This is the inlet half of a 40 mm server fan's body; it carries one motor. Datum: centre of the seam face, z toward the inlet, x right and y up seen from there.

- Host: 40 mm square, four M3 holes on a 32 mm square; push rivets grip 7 mm. Length up to 32 mm.
- Impeller: 36.4 mm across, z 12.5 to 27.
- Brass bearing tube: 6.2 mm across, from z 8; knurled collar 7.4 mm, z 8.8 to 9.8.
- Circuit board: 20 mm across, underside at z 10.6, 1.6 mm hole at radius 7.2, 77°.
- Rear housing: dowels 1.6 × 2.4 at (11.5, 17) and (-17, -11.5); four hooks at x ±11 in the faces y ±20, 3.6 wide, 6 long, barbs reaching in to 19.05, catching at z 5.3, each with a 0.22 mm wedge at its root that springs against the ledge's edge and draws the seam shut; struts at 30°, 150° and 270°.
- Five 1 mm leads leave at 30° and run inside the square to the inlet; pulls must not reach their solder.
- 50 N pull at the seam; 70 °C; V-0.
- 300,000 a year.

The housing must hold a bearing tube true in a thin duct, so I mould it in PBT-GF30 V0 round the tube, whose collar locks in a 9.6 mm boss.

The duct opens from 37.2 mm at the seam to 37.7, then to a 38.8 mm mouth. That leaves the tips 0.5 to 0.7 mm in the throat and lets the core draw. Pockets in the four sides core out the corners. Each inlet lug is 7 mm long with a 4 mm gap behind it, where a rivet spreads.

Three struts, 6.4 mm deep, carry the motor base. The one at 30° is wider and has a 1.3 mm slot for the leads, stacked five high; three ribs pinch them to 0.85 mm or slightly less. A side groove with a lip takes them to the inlet.

The hook notches ramp up to ledges that hold the barbs by 0.4 mm. The dowel holes are six-sided, 1.54 mm across flats, so the dowels crush in without play. A 1.5 mm peg sets the board's angle.

The part in FreeCAD (millimetres):

```python
"""Front housing."""

import FreeCAD as App
import Part
from FreeCAD import Vector
from math import cos, radians, sin, sqrt, tan

SIDE, CORNER_R = 40, 4
HOLE_PITCH, HOLE_D = 32, 3.5  # fan 40 mounting face, for M3
HOLE_R = HOLE_PITCH / sqrt(2)
BORE_R, MOUTH_L = 18.6, 2
DRAFT = 0.5
BORE_DRAFT = 0.6
SLOPE = tan(radians(DRAFT))
HOOK_X, HOOK_W, HOOK_L, HOOK_PLAY = 11, 3.6, 6, 0.1
HOOK_T = 0.8
HOOK_TIP_T = 0.45
HOOK_FILLET = 0.5
BARB_H = 0.5
LEDGE_Z = 5.22
HOOK_Y, CATCH_Y = SIDE / 2 - HOOK_T, SIDE / 2 - HOOK_TIP_T
DOWELS = [(11.5, 17), (-17, -11.5)]  # the rear housing's, at their places on this part; they meet their holes one way round only
DOWEL_D, DOWEL_L, DOWEL_CRUSH, DOWEL_CHAMFER = 1.6, 2.4, 0.03, 0.3  # round pegs, tight in six-sided holes
ARROW_W = 0.6
FRONT_L, FRONT_DUCT_R, INLET_R, FLANGE_T = 28, 21.2, 19.4, 3
SEAM_FLANGE_T, HOOK_PAD_L, RIB_Z, RIB_T = 3.5, 9.2, 11.8, 5.2
POCKET_W, LUG_L, LUG_BORE_D, LUG_BORE_L = 30.6, 7, 4.3, 21.5
PANEL_W, PANEL_DEPTH, PANEL_ARROW_L, PANEL_MARGIN = 10, 0.25, 6, 2
GROOVE = [(SIDE / 2, 7), (16, 12.7), (16.3, 13), (SIDE / 2, 13.1)]
LIP_T, LIP_L, LIP_W = 1, 3.3, 3  # the leads snap in behind it, and can turn aside before the mounting face
REAR_L = 20
PEDESTAL = FRONT_L - REAR_L
BASE_R, BASE_WALL, RIM_H, BOSS_D, BOSS_H = 10.2, 1.2, 2.4, 9.6, 2.6
STRUTS, STRUT_W, STRUT_EDGE, FRONT_STRUT_H = 3, 1.6, 0.9, 6.4
LEAD_ANGLE, CHANNEL_W, CHANNEL_H, CHANNEL_WALL = 30, 1.3, 5.3, 0.9
WINDOW_L, WINDOW_W = 2.4, 5.6
PINCH_R, PINCH_H, PINCH_LEAD_IN = 0.6, 0.45, 0.4
PINCHES = [(11.5, 1), (14, -1), (16.5, 1)]  # strain relief: ribs on alternate walls of the channel squeeze every lead
LOCATOR_D = 1.5
LOCATOR_ANGLE = 272
TUBE_D = 6.2
COLLAR_D, COLLAR_Z, COLLAR_L = 7.4, 0.8, 1
BOARD_T = 0.8
PAD_R = 7.2
PAD_ANGLE = 225

ORIGIN, X_AXIS, Y_AXIS, Z_AXIS = Vector(0, 0, 0), Vector(1, 0, 0), Vector(0, 1, 0), Vector(0, 0, 1)


def drafted(diameter, length):
    return Part.makeCone(diameter / 2, diameter / 2 - length * SLOPE, length)


def drafted_block(x_low, x_high, z_low, z_high, y, length, draft):
    """A block along y, whose four sides draw in from its face at y."""
    inset = length * tan(radians(draft))
    return Part.makeWedge(
        x_low, y, z_low, z_low + inset, x_low + inset,
        x_high, y + length, z_high, z_high - inset, x_high - inset,
    )


def dowel(diameter, length):
    shank_l = length - DOWEL_CHAMFER
    tip = Part.makeCone(diameter / 2, diameter / 2 - DOWEL_CHAMFER, DOWEL_CHAMFER, Vector(0, 0, shank_l))
    return Part.makeCylinder(diameter / 2, shank_l).fuse(tip)


def dowel_holes():
    across_flats = DOWEL_D - 2 * DOWEL_CRUSH
    corner_r = across_flats / cos(radians(30)) / 2
    holes = []
    for x, y in DOWELS:
        corners = [
            Vector(x + corner_r * cos(radians(a)), y + corner_r * sin(radians(a)), 0)
            for a in range(0, 360, 60)
        ]
        hexagon = Part.Face(Part.makePolygon(corners, True))
        holes.append(hexagon.extrude(Vector(0, 0, DOWEL_L + DOWEL_CHAMFER)))
    return holes


def duct(length, mouth_r):
    """The air passage, which opens to a bell mouth."""
    throat = length - MOUTH_L
    throat_r = BORE_R + throat * tan(radians(BORE_DRAFT))
    mouth = Part.makeCone(throat_r, mouth_r, MOUTH_L, Vector(0, 0, throat))
    return Part.makeCone(BORE_R, throat_r, throat).fuse(mouth)


def arrow(length):
    """The closed outline of an arrow along x."""
    neck = length - 3 * ARROW_W
    points = [
        (0, -ARROW_W / 2), (neck, -ARROW_W / 2), (neck, -1.5 * ARROW_W), (length, 0),
        (neck, 1.5 * ARROW_W), (neck, ARROW_W / 2), (0, ARROW_W / 2), (0, -ARROW_W / 2),
    ]
    return Part.makePolygon([Vector(x, y, 0) for x, y in points])


def motor_base(pedestal, strut_h):
    """The dish that carries a motor, with its struts; the wide one, along x, takes the leads."""
    base = drafted(2 * BASE_R, pedestal + RIM_H)
    strut_x = BASE_R - BASE_WALL / 2
    for k in range(STRUTS):
        root, edge = (STRUT_W, STRUT_EDGE) if k else (CHANNEL_W + 2 * CHANNEL_WALL, CHANNEL_W + 1.6 * CHANNEL_WALL)
        profile = Part.makePolygon([
            Vector(strut_x, -root / 2, 0), Vector(strut_x, root / 2, 0),
            Vector(strut_x, edge / 2, strut_h), Vector(strut_x, -edge / 2, strut_h),
        ], True)
        strut = Part.Face(profile).extrude(Vector(BORE_R - BASE_R + BASE_WALL, 0, 0))
        base = base.fuse(strut.rotated(ORIGIN, Z_AXIS, 360 * k / STRUTS))
    floor = Vector(0, 0, pedestal)
    locator = (
        dowel(LOCATOR_D, BOSS_H + BOARD_T + DOWEL_CHAMFER - BASE_WALL)
        .translated(Vector(PAD_R, 0, pedestal + BASE_WALL))
        .rotated(ORIGIN, Z_AXIS, LOCATOR_ANGLE - PAD_ANGLE)
    )
    base = base.cut(Part.makeCylinder(BASE_R - BASE_WALL, RIM_H, Vector(0, 0, pedestal + BASE_WALL)))
    base = base.cut(drafted(2 * (BASE_R - BASE_WALL), pedestal))
    base = base.fuse(Part.makeCylinder(BOSS_D / 2, BOSS_H, floor))
    base = base.cut(Part.makeCylinder(TUBE_D / 2, BOSS_H, floor))
    # Groove for the knurled collar of the bearing tube
    base = base.cut(Part.makeCylinder(COLLAR_D / 2, COLLAR_L, Vector(0, 0, pedestal + COLLAR_Z)))
    window_corner = Vector(PAD_R - WINDOW_L / 2, -WINDOW_W / 2, pedestal)
    base = base.cut(Part.makeBox(WINDOW_L, WINDOW_W, BASE_WALL, window_corner))
    return base.fuse(locator)


def lead_channel():
    rib = Part.makeCone(PINCH_R - PINCH_LEAD_IN, PINCH_R, PINCH_LEAD_IN).fuse(
        Part.makeCylinder(PINCH_R, CHANNEL_H - PINCH_LEAD_IN, Vector(0, 0, PINCH_LEAD_IN))
    )
    channel = drafted_block(
        PAD_R, FRONT_DUCT_R, -CHANNEL_W / 2, CHANNEL_W / 2, 0, CHANNEL_H, DRAFT
    ).rotated(ORIGIN, X_AXIS, 90)
    for r, side in PINCHES:
        channel = channel.cut(rib.translated(Vector(r, side * (CHANNEL_W / 2 + PINCH_R - PINCH_H), 0)))
    return channel.rotated(ORIGIN, Z_AXIS, LEAD_ANGLE)


gap_low, gap_high = RIB_Z + RIB_T, FRONT_L - LUG_L
part = Part.makeBox(SIDE, SIDE, FRONT_L, Vector(-SIDE / 2, -SIDE / 2, 0))
part = part.makeFillet(CORNER_R, [e for e in part.Edges if e.BoundBox.ZLength > FRONT_L / 2])

# Pockets in all four sides lay bare the round duct and its corner lugs
core = Part.makeCylinder(FRONT_DUCT_R, FRONT_L)
slot = Part.Wire([
    Part.LineSegment(Vector(-HOLE_R, -CORNER_R, 0), Vector(HOLE_R, -CORNER_R, 0)).toShape(),
    Part.Arc(Vector(HOLE_R, -CORNER_R, 0), Vector(HOLE_R + CORNER_R, 0, 0), Vector(HOLE_R, CORNER_R, 0)).toShape(),
    Part.LineSegment(Vector(HOLE_R, CORNER_R, 0), Vector(-HOLE_R, CORNER_R, 0)).toShape(),
    Part.Arc(Vector(-HOLE_R, CORNER_R, 0), Vector(-HOLE_R - CORNER_R, 0, 0), Vector(-HOLE_R, -CORNER_R, 0)).toShape(),
])
lugs = Part.Face(slot).extrude(Vector(0, 0, FRONT_L))
for angle in (45, -45):
    core = core.fuse(lugs.rotated(ORIGIN, Z_AXIS, angle))
for angle, pad in zip(range(0, 360, 90), 2 * (HOOK_PAD_L, SEAM_FLANGE_T)):
    for low, high in ((pad, RIB_Z), (gap_low, FRONT_L - FLANGE_T)):
        pocket = drafted_block(
            -POCKET_W / 2, POCKET_W / 2, low, high, -SIDE / 2, CORNER_R, DRAFT
        ).rotated(ORIGIN, Z_AXIS, angle)
        part = part.cut(pocket.cut(core))

# Gaps behind the lugs, where a push rivet spreads
gap = drafted_block(-SIDE / 4, SIDE / 4, gap_low - 0.05, gap_high + 0.05, HOLE_R, 2 * CORNER_R, -2 * DRAFT)
for angle in range(45, 360, 90):
    part = part.cut(gap.rotated(ORIGIN, Z_AXIS, angle))

lug_bore = drafted(LUG_BORE_D, LUG_BORE_L)
for x in (-HOLE_PITCH / 2, HOLE_PITCH / 2):
    for y in (-HOLE_PITCH / 2, HOLE_PITCH / 2):
        part = part.cut(Part.makeCylinder(HOLE_D / 2, FRONT_L, Vector(x, y, 0)))
        part = part.cut(lug_bore.translated(Vector(x, y, 0)))
part = part.cut(duct(FRONT_L, INLET_R))

# Notches for the hooks: a ramp, then the ledge and the pit for the barb
pit, end = CATCH_Y - BARB_H - HOOK_PLAY, HOOK_L + HOOK_PLAY
notch_w = HOOK_W + 2 * HOOK_PLAY
profile = Part.makePolygon([
    Vector(HOOK_X - notch_w / 2, y, z) for y, z in [
        (SIDE / 2, 0), (SIDE / 2, end), (pit, end), (pit, LEDGE_Z), (CATCH_Y - HOOK_PLAY, LEDGE_Z),
        (HOOK_Y - HOOK_PLAY, HOOK_FILLET), (HOOK_Y - HOOK_FILLET, 0),
    ]
], True)
notches = Part.Face(profile).extrude(Vector(notch_w, 0, 0))
notches = notches.fuse(notches.mirror(ORIGIN, X_AXIS))
notches = notches.fuse(notches.mirror(ORIGIN, Y_AXIS))
part = part.cut(notches)
for hole in dowel_holes():
    part = part.cut(hole)

# Groove for the leads along the right side
groove = Part.Face(Part.makePolygon([Vector(x, y, 0) for x, y in GROOVE], True))
part = part.cut(groove.extrude(Vector(0, 0, FRONT_L)))
lip = Part.makeBox(
    LIP_T, HOLE_PITCH / 2 - GROOVE[-1][1] + LIP_L, LIP_W,
    Vector(SIDE / 2 - LIP_T, GROOVE[-1][1] - LIP_L, FRONT_L - FLANGE_T - LIP_W),
)
part = part.fuse(lip)

# Sunk panel on the left side, with arrows for flow and rotation
panel_l = FRONT_L - FLANGE_T - SEAM_FLANGE_T
panel = Part.makeBox(panel_l, PANEL_W, PANEL_DEPTH, Vector(-panel_l / 2, -PANEL_W / 2, 0))
mark = Part.Face(arrow(PANEL_ARROW_L)).extrude(Vector(0, 0, PANEL_DEPTH))
panel = panel.cut(mark.translated(Vector(panel_l / 2 - PANEL_ARROW_L - PANEL_MARGIN / 2, 0, 0)))
panel = panel.cut(
    mark.rotated(ORIGIN, Z_AXIS, -90).translated(Vector(PANEL_MARGIN - panel_l / 2, PANEL_ARROW_L / 2, 0))
)
panel.Placement = App.Placement(
    Vector(-SIDE / 2, 0, SEAM_FLANGE_T + panel_l / 2), App.Rotation(Y_AXIS, 90)
)
part = part.cut(panel)

part = part.fuse(motor_base(PEDESTAL, FRONT_STRUT_H).rotated(ORIGIN, Z_AXIS, LEAD_ANGLE))
part = part.cut(lead_channel())

result = part.removeSplitter()
Part.show(result)
```
